Blue lamps shine through openings in the rounded corners of a robot's plastic shells. Each opening needs a clear cover on the inside that spreads round the corner; 1,200 a year.

Datum: the centre of the corner's arc, at lamp height.

- Inside, the shell has a radius of 77 mm over a quarter circle and then runs straight along both walls.
- The opening reaches from 19 mm below to 19 mm above the datum. Past the arc it runs 41 mm along one wall and 43 mm along the other; neighbouring corners are mirrored.
- Both walls lean in by 1.1° toward the top, and stay straight up to 30 mm above the datum.
- A flat lamp board, 72 mm wide, faces the corner 52 mm from the datum.
- It must keep dust out and carries no load.

The cover is a strip of 3 mm acrylic, laser cut and bent hot round one 90° corner. Acrylic passes the light and bends cleanly, and a single bend needs no mould, only a plain round former: the strip is warmed along the whole arc and laid round it, as a line heater would fold it sharply.

Its outer radius is 76.9 mm, which leaves 0.1 mm for the adhesive against the shell. It is 52 mm high and leans with the walls, which lifts it by 2 mm at the middle of the corner. Its top edge there lies 28 mm above the datum, so it stays under the shell's next bend, and it laps the opening by at least 7 mm above and about 5 mm below. Straight legs of 62 mm reach at least 19 mm past the opening's ends. That lap is the bonding surface and the dust seal.

Both legs are equal, although the opening is not symmetrical. One piece therefore fits all four corners.

The model, in build123d:

```python
"""Lamp lens."""

from itertools import pairwise
from build123d import *

CORNER_R = 80
SKIN = 3
LENS_T, LENS_H, LENS_LEG, LENS_R = 3, 52, 62, CORNER_R - SKIN - 0.1


def folded(line, t, r):
    """The section of a bent sheet that lies on the left of the line, with inside radius r."""
    points = [Vector(p) for p in line]
    ways = [(b - a).normalized() for a, b in pairwise(points)]
    normals = [Vector(-w.Y, w.X) for w in ways]
    mitres = [normals[0], *[(a + b) / (1 + a.dot(b)) for a, b in pairwise(normals)], normals[-1]]
    back = [p + m * t for p, m in zip(points, mitres)]
    with BuildSketch() as section:
        with BuildLine():
            Polyline(*back[::-1], *points, close=True)
        make_face()
        for k, (before, after) in enumerate(pairwise(ways), 1):
            inner, outer = (back[k], points[k]) if before.cross(after).Z > 0 else (points[k], back[k])
            fillet(section.vertices().sort_by_distance(inner)[0], r)
            fillet(section.vertices().sort_by_distance(outer)[0], r + t)
    return section.sketch


with BuildPart() as lens:
    extrude(folded([(LENS_R, -LENS_LEG), (LENS_R, LENS_R), (-LENS_LEG, LENS_R)], LENS_T, LENS_R - LENS_T), LENS_H / 2, both=True)

result = lens.part
```
